An insert holds 24 capped conical tubes in a swinging centrifuge bucket. Heights are from the bucket's floor.

- Bucket inside: 145 × 117 mm, corners cut 24.5 mm at 45° and rounded to 13 mm. Below 20 mm the walls curve in (radius 26 mm) to a 126 × 98 mm floor. Lid at 160 mm.
- Tube: 16.9 mm diameter, 120 mm long capped; cone 22 mm, half angle 16.3°; cap 23.5 × 11 mm. Hole 17.2 to 17.5 mm for 15 mm above the cone.
- At speed: 1,010 N down per tube, 4.8 N lengthwise per mm off centre along the bucket's length, and the insert's weight times 4,122.
- Lifted full by fingers, which need 15 mm to grip above the caps; 50 N pull, 100 N knock.
- Under 900 g, balanced.
- Water, ethanol, -10 to 40 °C; must drain.
- 4,000 a year; no machining or assembly after forming.

With 1,010 N under every tube, each place gets its own foot down to the floor, and a 3 mm deck merely ties them together. Injection moulding in PA6-GF30 gives all of it in one shot, with no shaping afterwards but clipping the sprue, and 4,000 a year pays for a single cavity.

The pockets have 2 mm walls, which keeps the part near 550 g. Their bores start at 17.2 mm and open by half a degree a side, so the core pins draw and the lowest 17 mm stays within 17.5 mm. The 17° seat is blunter than the tube's cone: the tube lands low, on the thick foot, and does not lock as long as friction stays below 0.29. A drain hole runs through each foot.

Places stand at least 24.05 mm apart for the caps. The corner places, which include those farthest out, rise 17 mm as sleeves against the side load. Two diagonally opposite posts reach 143 mm, nearly 20 mm above the caps, and keep the balance.

The part in CadQuery (millimetres):

```python
"""Adapter."""

import cadquery as cq
from itertools import combinations
from math import atan2, degrees, dist, radians, tan

DRAFT = 0.5
LENGTH, WIDTH, DECK_Z = 144, 116, 78
CORNER_CUT, CORNER_R = 24.5, 13
DECK_WALL = 3
SKIRT_Z, SKIRT_INSET = 12, 2.6  # lower edge; its inner face from the deck's outline
HEEL_R, HEEL_Z = 26, 19.5  # the curve from the skirt in to the feet, and where it starts
FACET_AT, FACET_TURN, FACET_SLOPE = 55, 64, 35  # bevel across the corner feet
INNER, OUTER, MIDDLE, DIAGONAL, SIDE = (14, 0), (38.3, 0), (0, 20.6), (26, 21.4), (0, 45.6)
SIDE_SLEEVE, CORNER_SLEEVE, END_SLEEVE = (24.7, 45.6), (48.2, 36.5), (58, 13.8)
NEIGHBOURS = 25.5  # ribs and bridges span up to this pitch
SEAT_D, SEAT_Z = 17.2, 25  # the standard hole, 17.2 to 17.5, for the lowest 17 mm; the draft opens it to 18.1 at the deck and 18.4 at the rims
SEAT_ANGLE = 17  # a little blunter than the tube's cone, so that this lands on the thick foot and does not lock
LEAD_IN, DRAIN_D = 0.7, 6.7
SLEEVE_D, SLEEVE_H, SLEEVE_DRAFT = 23.7, 17, 1
BRIDGE_W, BRIDGE_R = 4.8, 0.6
EDGE_R = 0.3  # on the rims and posts, and round their roots
POCKET_WALL, FOOT_D, RIB_W = 2, 15.5, 2
ROOT_R = 0.8  # where the pockets and the skirt meet the deck
SPRUE_D, SPRUE_DRAFT = 5, 1
FEED_W, FEED_Z = 4, 14  # a web closes the slits between the sprue and the inner pockets
SIDE_TAB = (14.5, 17, 9.8, DRAFT)  # at the deck: width at the pocket, width at the skirt, reach to the skirt, draft
END_TAB = (9.5, 17, 12.3, 2.2)  # narrows toward the foot so that it does not sink
TABS = [(SIDE, (0, 1), SIDE_TAB), (SIDE_SLEEVE, (0, 1), SIDE_TAB), (CORNER_SLEEVE, (1, 1), END_TAB), (END_SLEEVE, (1, 0), END_TAB)]
POST_AT, POST_W, POST_H, POST_DRAFT = (42.1, 17.9), 10.2, 65, 0.8
POST_T = 7.2
TIE_W, TIE_R = 8, 0.6
CORE_D, CORE_H, CORE_OFF = 5.5, 17, 1.5  # a short round core takes the lump out of the post's root
MARK_D, CENTRE_MARK_D, POST_MARK_D, MARK_DEPTH = 8.5, 6.5, 4.5, 0.2
MARKS, CENTRE_MARK = [(12.7, 33), (41.5, 52.5), (66, 30.5)], (0, 5.3)
GRAZING_MARKS = [(42.9, -18.8), (65.9, 0)]  # their pins leave a shallow flute up the end sleeves
DECK = cq.Plane((0, 0, DECK_Z))
RIM_Z, TOP_Z, CEILING_Z = DECK_Z + SLEEVE_H, DECK_Z + POST_H, DECK_Z - DECK_WALL
POCKET_D = SEAT_D + 2 * POCKET_WALL
HALF_TURNS = [cq.Location((0, 0, 0), (0, 0, 1), angle) for angle in (0, 180)]
POST_TURN = degrees(atan2(END_SLEEVE[1] - POST_AT[1], END_SLEEVE[0] - POST_AT[0]))
POSTS = [turn * cq.Location((*POST_AT, 0), (0, 0, 1), POST_TURN) for turn in HALF_TURNS]


def mirrored(*points):
    """The points in all four quarters."""
    return sorted({(i * x, j * y) for x, y in points for i in (1, -1) for j in (1, -1)})


def neighbours(points):
    """All pairs of places that stand next to each other."""
    return [(a, b) for a, b in combinations(points, 2) if dist(a, b) < NEIGHBOURS]


WELLS = mirrored(INNER, OUTER, MIDDLE, DIAGONAL, SIDE)
SLEEVES = mirrored(SIDE_SLEEVE, CORNER_SLEEVE, END_SLEEVE)


def facing(place, way):
    """A place in all four quarters, each with x turned the way to its skirt."""
    u, v = way
    return [cq.Location((x, y, 0), (0, 0, 1), degrees(atan2(v if y > 0 else -v, u if x > 0 else -u)))
            for x, y in mirrored(place)]


def placed(part, places):
    """Copies of a part at all the places."""
    shape = part.val()
    return cq.Workplane().pushPoints(places).eachpoint(lambda place: shape.moved(place))


def drafted(size, height, draft=DRAFT):
    """What a size grows to over a height, with draft on both sides."""
    return size + 2 * tan(radians(draft)) * height


def level(part, z):
    """The edges that lie flat at a height."""
    return part.edges().filter(
        lambda edge: abs(edge.Center().z - z) < 0.01 and abs(edge.startPoint().z - z) < 0.01)


def outline(inset=0):
    """The corners of the deck's outline, or of one that lies inside it."""
    x, y = LENGTH / 2 - inset, WIDTH / 2 - inset
    cut = CORNER_CUT - (2 - 2 ** 0.5) * inset
    return [(x, y - cut), (x - cut, y), (cut - x, y), (-x, y - cut),
            (-x, cut - y), (cut - x, -y), (x - cut, -y), (x, cut - y)]


def wall(a, b, width, z_free, z_root):
    """A drafted wall from a to b; the width holds at its free edge."""
    root, run = drafted(width, abs(z_root - z_free)), cq.Vector(*b) - cq.Vector(*a)
    return (
        cq.Workplane(cq.Plane((*a, 0), (-run.y, run.x, 0), run))
        .polyline([(-width / 2, z_free), (width / 2, z_free), (root / 2, z_root), (-root / 2, z_root)])
        .close()
        .extrude(run.Length)
    )


def turned(*profile):
    """A solid of revolution about z through (diameter, z) points."""
    return (
        cq.Workplane("XZ")
        .polyline([(0, profile[0][1]), *[(d / 2, z) for d, z in profile], (0, profile[-1][1])])
        .close()
        .revolve(360, (0, 0, 0), (0, 1, 0))
    )


def bore(top, tip=0):
    """Drain hole, conical seat, bore and eased mouth of one tube place."""
    mouth_d = drafted(SEAT_D, top - LEAD_IN - SEAT_Z)
    drain_z = SEAT_Z - (SEAT_D - DRAIN_D) / 2 / tan(radians(SEAT_ANGLE))
    return turned((drafted(DRAIN_D, tip - drain_z), tip), (DRAIN_D, drain_z), (SEAT_D, SEAT_Z),
                  (mouth_d, top - LEAD_IN), (mouth_d + 2 * LEAD_IN, top))


def pocket():
    """The outside of one tube place: foot, wall and a rounded root in the deck."""
    root_d = drafted(POCKET_D, CEILING_Z - SEAT_Z)
    part = turned((FOOT_D, 0), (POCKET_D, SEAT_Z), (root_d, CEILING_Z), (SLEEVE_D, CEILING_Z), (SLEEVE_D, DECK_Z))
    return level(part, CEILING_Z).edges(cq.selectors.RadiusNthSelector(0)).fillet(ROOT_R)


def sprue(start=0):
    """The sprue from a height up to its web, and the runner that goes on to the middle of the deck."""
    start_d, runner_d = (drafted(SPRUE_D, z, SPRUE_DRAFT) for z in (start, FEED_Z))
    return turned((start_d, start), (runner_d, FEED_Z), (drafted(runner_d, CEILING_Z - FEED_Z), CEILING_Z))


def tab(waist, width, reach, draft):
    """The tab from an outer pocket to the skirt, along x."""
    side = [(0, waist / 2), (reach - (width - waist) / 2, waist / 2), (reach, width / 2), (POCKET_D, width / 2)]
    inset = CEILING_Z * tan(radians(draft))
    foot = [(x + inset * tan(radians(22.5)), y - inset) for x, y in side]  # the flare stands at 45 degrees
    return (
        cq.Workplane(origin=(0, 0, CEILING_Z))
        .polyline([*side, *[(x, -y) for x, y in reversed(side)]])
        .close()
        .workplane(offset=-CEILING_Z)
        .polyline([*foot, *[(x, -y) for x, y in reversed(foot)]])
        .close()
        .loft(ruled=True)
    )


def post():
    """A lifting post with eased edges, and its tie along x."""
    part = (
        cq.Workplane(DECK)
        .rect(POST_T, POST_W)
        .extrude(POST_H, taper=POST_DRAFT)
        .edges("not <Z")
        .fillet(EDGE_R)
        .union(wall((0, 0), (dist(POST_AT, END_SLEEVE), 0), TIE_W, RIM_Z, DECK_Z))
    )
    return level(part, RIM_Z).edges("<X").fillet(TIE_R)


def bucket_form():
    """The outside below the deck: eight drafted sides that curve in to the bucket's floor."""
    height = DECK_Z - HEEL_Z + HEEL_R
    form = (
        cq.Workplane(DECK)
        .polyline(outline())
        .close()
        .workplane(offset=-height)
        .polyline(outline(height * tan(radians(DRAFT))))
        .close()
        .loft(ruled=True)
        .edges("<Z")
        .fillet(HEEL_R)
        .intersect(cq.Workplane().box(2 * LENGTH, 2 * WIDTH, 2 * DECK_Z, centered=(True, True, False)))
    )
    form = form.edges().filter(lambda edge: edge.BoundingBox().zlen > 1).fillet(CORNER_R)
    facet = cq.Workplane(origin=(0, 0, -LENGTH / 2)).box(LENGTH, LENGTH, LENGTH)
    return form.cut(placed(facet, [
        cq.Location((0, 0, 0), (0, 0, 1), turn) * cq.Location((FACET_AT, 0, 0), (0, 1, 0), -FACET_SLOPE)
        for turn in (FACET_TURN, -FACET_TURN, 180 + FACET_TURN, 180 - FACET_TURN)
    ]))


# Deck and skirt, oversize until they are trimmed
hollow = (
    cq.Workplane(origin=(0, 0, SKIRT_Z))
    .polyline(outline(CORNER_R))
    .close()
    .offset2D(CORNER_R - SKIRT_INSET)
    .extrude(CEILING_Z - SKIRT_Z, taper=DRAFT)
)
adapter = (
    cq.Workplane(origin=(0, 0, SKIRT_Z))
    .rect(LENGTH + POCKET_D, WIDTH + POCKET_D)
    .extrude(DECK_Z - SKIRT_Z)
    .cut(hollow)
)
adapter = level(adapter, CEILING_Z).fillet(ROOT_R)

# Pockets: each carries its tube's load down a foot of its own
adapter = adapter.union(placed(pocket(), WELLS + SLEEVES))

# Two crosses of ribs between the middle feet, and the sprue in their midst
ribs = [wall(a, b, RIB_W, 0, CEILING_Z).val() for a, b in neighbours(mirrored(INNER, MIDDLE, DIAGONAL))]
adapter = (
    adapter.union(cq.Workplane().add(ribs))
    .union(sprue())
    .union(wall(*mirrored(INNER), FEED_W, FEED_Z, CEILING_Z))
)

# Tabs from the outer feet to the skirt; then all is trimmed to the bucket
for place, way, sizes in TABS:
    adapter = adapter.union(placed(tab(*sizes), facing(place, way)))
adapter = adapter.intersect(bucket_form())

# Sleeves, bridged three by three
sleeves = cq.Workplane(DECK).pushPoints(SLEEVES).circle(SLEEVE_D / 2).extrude(-DECK_WALL)
for (ax, ay), (bx, by) in neighbours(SLEEVES):
    sleeves = sleeves.union(
        cq.Workplane(DECK)
        .pushPoints([((ax + bx) / 2, (ay + by) / 2)])
        .slot2D(dist((ax, ay), (bx, by)) + BRIDGE_W, BRIDGE_W, degrees(atan2(by - ay, bx - ax)))
        .extrude(-DECK_WALL)
    )
sleeves = (
    sleeves.faces("#Z")
    .edges("|Z")
    .fillet(BRIDGE_R)
    .faces(">Z")
    .wires()
    .toPending()
    .extrude(SLEEVE_H, combine=False, taper=SLEEVE_DRAFT)
)
adapter = adapter.union(sleeves)
adapter = level(adapter, RIM_Z).fillet(EDGE_R)

# Lifting posts; their roots are rounded with those of the sleeves, then cored
adapter = adapter.union(placed(post(), POSTS))
deck = max(adapter.faces("|Z").vals(), key=lambda face: face.Area())
adapter = adapter.newObject([edge for root in deck.innerWires() for edge in root.Edges()]).fillet(EDGE_R)
core = turned((CORE_D, 0), (drafted(CORE_D, -CORE_H, POST_DRAFT), CORE_H))
adapter = adapter.cut(placed(core, [place * cq.Location((CORE_OFF, 0, CEILING_Z)) for place in POSTS]))

# The 24 tube places
for places, top in ((WELLS, DECK_Z), (SLEEVES, RIM_Z)):
    adapter = adapter.cut(placed(bore(top), places))

# Ejector marks
adapter = (
    adapter.cut(
        cq.Workplane(DECK)
        .pushPoints(mirrored(*MARKS))
        .circle(MARK_D / 2)
        .extrude(-MARK_DEPTH)
    )
    .cut(
        cq.Workplane(DECK)
        .pushPoints(mirrored(CENTRE_MARK))
        .circle(CENTRE_MARK_D / 2)
        .extrude(-MARK_DEPTH)
    )
    .cut(
        cq.Workplane(origin=(0, 0, TOP_Z))
        .pushPoints(POSTS)
        .circle(POST_MARK_D / 2)
        .extrude(-MARK_DEPTH)
    )
)
flute = turned((MARK_D, DECK_Z - MARK_DEPTH), (drafted(MARK_D, SLEEVE_H + MARK_DEPTH), RIM_Z))
adapter = adapter.cut(placed(flute, [turn * cq.Location((x, y, 0)) for turn in HALF_TURNS for x, y in GRAZING_MARKS]))

result = adapter
```
